- Locks a paint pump's cylinder in the iron housing that it screws into from below.
- Cylinder thread M42 x 1.5. Between the housing's end face and the cylinder's shoulder there are 18 mm.
- The housing's end face is 60 mm wide and reaches 27 mm from the pump's axis on the outer side, 35 mm on the inner.
- The pump pushes and pulls with up to 7.2 kN, about 200 times a minute, and the thread must not work loose.
- It is undone in a yard, often with dried paint on it, by people with a hammer or a bar.
- 2,000 a year.

A hexagon nut for M42 needs a spanner that few yards carry. This one is made to be struck: a 58 mm disc with six blunt arms, 12 mm wide, reaching 38 mm from the axis, so one arm or another is always within reach of a drift.

It is 10 mm thick, which gives more than six turns of thread and leaves 8 mm of the gap free to back it off. The 58 mm disc bears on the housing all round the thread, so tightening it draws the cylinder's thread hard to one flank and the reversing load finds no play.

The shape is flat, so it is laser-cut from S235 plate, then bored and threaded. Mild steel dents under a hammer but does not chip. Zinc plating keeps rust out of the thread.

CAD program (OpenSCAD, mm):

```openscad
// Star nut.

$fn = 96;

PUMP_THREAD = 42;
STAR_T = 10;

body_d = 58;
arm_length = 76;
arm_width = 12;
arm_fillet = 4;

module arm() {
    offset(r = arm_fillet)
        square([arm_length - 2 * arm_fillet, arm_width - 2 * arm_fillet], center = true);
}

module nut() {
    linear_extrude(height = STAR_T)
        difference() {
            union() {
                circle(d = body_d);
                for (k = [0 : 2])
                    rotate(60 * k + 30)
                        arm();
            }
            circle(d = PUMP_THREAD);
        }
}

nut();
```
